This housing holds a 440 V power-factor controller in a 138.4 mm square cut-out of a 1.5 mm cabinet door, behind a standard 144 mm front. From the cut-out's centre and the door's face, in millimetres: a 130 square display board lies 6 behind, fixed at (±60,±42) by M3 pillars in melted-in inserts, 5 long and made for 4 wide holes; a relay board's back lies 44.2 behind; a 44x22x1 pane shows a 40x18 display at the centre; five 13 wide keys with 16 wide flanges stand at y −54, pitch 25; 2.8 light pipes stand at (−57,26), (25,−7), (±25,−28), (±50,−28), (−25,−35), (−50,−35) and, twelve at pitch 8.25, about (0,26); two 0.5 foils cover the front, parted at y −42; clamps with 10x10 hooks pull rearward at both sides, 30 behind; a cover's 132.6 square spigot enters the rear, and its 5 high bosses bear on the relay board's back, so that the cover seats 49.2 behind. Air behind the door reaches 50 °C, and 200 are needed yearly.

Two hundred a year is few for a mould, but this piece has a visible front, twenty lamp holes, five key holes and four bosses that must all agree with one board. Moulding gives them together. PC-ABS of class V0 suits a housing with mains inside.

The body is 137 mm square, which leaves 0.7 mm all round in the cut-out. The 144 mm bezel overlaps the hole by 2.8 mm a side and rests on the door with a 1.8 mm skirt.

Recesses 0.5 mm deep set the foils flush, with a 2 mm bar between them; 2.5 mm of front remains behind. Key holes of 13.5 mm pass the caps but not their flanges. Short tubes lengthen the lamp holes to 7.5 mm, so the light pipes stand straight. The bosses end 6 mm behind the door's face, where the board sits.

A window of 12.4 × 12 mm in each side wall lets a clamp's hook in. Two slides form them.

The model, in FreeCAD:

```python
"""Controller case."""

import math

import FreeCAD as App
import Part
from FreeCAD import Vector

BEZEL, BEZEL_PROUD, BEZEL_RIM, BEZEL_BAR_Y, FOIL = 144, 6, 3, -42, 0.5
CASE = 137
CASE_ROOM = 133
CASE_FRONT = 3
BEZEL_WALL, BEZEL_HOLLOW, FOIL_EDGE = 1.8, 4.2, 0.4
WINDOW = (40, 18)
WINDOW_THICK = 1
LAMPS = [(-57, 26), *[(8.25 * (k - 5.5), 26) for k in range(12)], (25, -7), (-50, -28), (-50, -35), (-25, -28), (-25, -35), (25, -28), (50, -28)]
KEYS = [(25 * k, -54) for k in range(-2, 3)]
KEY_D = 13
BOARD_THICK = 1.6
PILLAR = 35
COVER_BOSS = 5
DISPLAY_TOP = -6
BOARD_HOLES = [(x, y) for x in (-60, 60) for y in (-42, 42)]
LAMP_HOLE = 2.8
DISPLAY_UNDER = DISPLAY_TOP - BOARD_THICK
RELAY_UNDER = DISPLAY_UNDER - PILLAR - BOARD_THICK
CASE_BACK = RELAY_UNDER - COVER_BOSS
CLAMP_SEAT = -30
CLAMP_WINDOW = (12.4, 12)


def rounds(d, z0, z1, points):
    return [Part.makeCylinder(d / 2, z1 - z0, Vector(x, y, z0)) for x, y in points]


def drafted_rounds(d, z0, z1, points, angle=1):
    """Round pins from z0 to z1, narrowing by a mould's draft."""
    height = abs(z1 - z0)
    end = d / 2 - height * math.tan(math.radians(angle))
    return [Part.makeCone(d / 2, end, height, Vector(x, y, z0), Vector(0, 0, z1 - z0)) for x, y in points]


def outline(wide, high, radius, z, y=0):
    """A rounded rectangle around (0, y), level at z."""
    dx, dy = wide / 2 - radius, high / 2 - radius
    centres = [(dx, y + dy), (-dx, y + dy), (-dx, y - dy), (dx, y - dy)]
    arcs = [
        Part.makeCircle(radius, Vector(cx, cy, z), Vector(0, 0, 1), 90 * k, 90 * k + 90)
        for k, (cx, cy) in enumerate(centres)
    ]
    edges = []
    for k, arc in enumerate(arcs):
        following = arcs[(k + 1) % 4]
        edges += [arc, Part.makeLine(arc.Vertexes[-1].Point, following.Vertexes[0].Point)]
    return Part.Wire(edges)


def window(wide, high, radius, z0, z1, y=0):
    return Part.Face(outline(wide, high, radius, z0, y)).extrude(Vector(0, 0, z1 - z0))


def drafted(side, radius, z0, z1, angle=1):
    """A rounded square block from z0 to z1, narrowing by a mould's draft."""
    inset = abs(z1 - z0) * math.tan(math.radians(angle))
    start = outline(side, side, radius, z0)
    end = outline(side - 2 * inset, side - 2 * inset, radius - inset, z1)
    return Part.makeLoft([start, end], True, True)


def level_edges(shape, z):
    return [e for e in shape.Edges if e.BoundBox.ZMin > z - 0.1 and e.BoundBox.ZMax < z + 0.1]


def foil_field(upper):
    """The bezel's recess above or below its cross bar."""
    edge = BEZEL / 2 - BEZEL_RIM
    low, high = (BEZEL_BAR_Y + 1, edge) if upper else (-edge, BEZEL_BAR_Y - 1)
    return 2 * edge, high - low, (low + high) / 2


def clamp_window():
    wide, high = CLAMP_WINDOW
    box = Part.makeBox(CASE, wide, high, Vector(-CASE / 2, -wide / 2, CLAMP_SEAT))
    return box.makeFillet(1, [e for e in box.Edges if e.Length > CASE - 1])


hollow, face, rebate = BEZEL - 2 * BEZEL_WALL, BEZEL_PROUD - FOIL, BEZEL_PROUD - FOIL - WINDOW_THICK

part = drafted(BEZEL, 2, 0, BEZEL_PROUD)
part = part.makeFillet(1, level_edges(part, BEZEL_PROUD))
part = part.cut(drafted(hollow, 1, 0, BEZEL_HOLLOW))
part = part.fuse(drafted(CASE, 3, BEZEL_HOLLOW, CASE_BACK, 0.5)).removeSplitter()
part = part.cut(drafted(CASE_ROOM, 2, CASE_BACK, CASE_FRONT))
bosses = drafted_rounds(LAMP_HOLE + 2.6, CASE_FRONT, -2, LAMPS)
bosses += drafted_rounds(7.6, CASE_FRONT, DISPLAY_TOP, BOARD_HOLES)
part = part.multiFuse(bosses).removeSplitter()
part = part.makeFillet(0.7, level_edges(part, CASE_FRONT) + level_edges(part, BEZEL_HOLLOW))

for upper in (True, False):
    wide, high, y = foil_field(upper)
    part = part.cut(window(wide, high, 1, face, BEZEL_PROUD, y))
part = part.makeFillet(FOIL_EDGE, level_edges(part, face))

mouth = [
    e for e in level_edges(part, CASE_BACK)
    if max(abs(e.CenterOfMass.x), abs(e.CenterOfMass.y)) < CASE_ROOM / 2 + 0.1
]
part = part.makeChamfer(0.5, mouth)  # leads the cover in

part = part.cut(window(WINDOW[0] + 5, WINDOW[1] + 5, 0.6, rebate, face))
part = part.makeFillet(0.5, level_edges(part, rebate))
part = part.cut(window(*WINDOW, 0.5, CASE_FRONT, face))

holes = rounds(LAMP_HOLE, -2, face, LAMPS)
holes += rounds(KEY_D + 0.5, CASE_FRONT, face, KEYS)
holes += drafted_rounds(4, DISPLAY_TOP, CASE_FRONT, BOARD_HOLES, 0.5)
part = part.cut(holes)
part = part.cut(clamp_window())

result = part
Part.show(result)
```
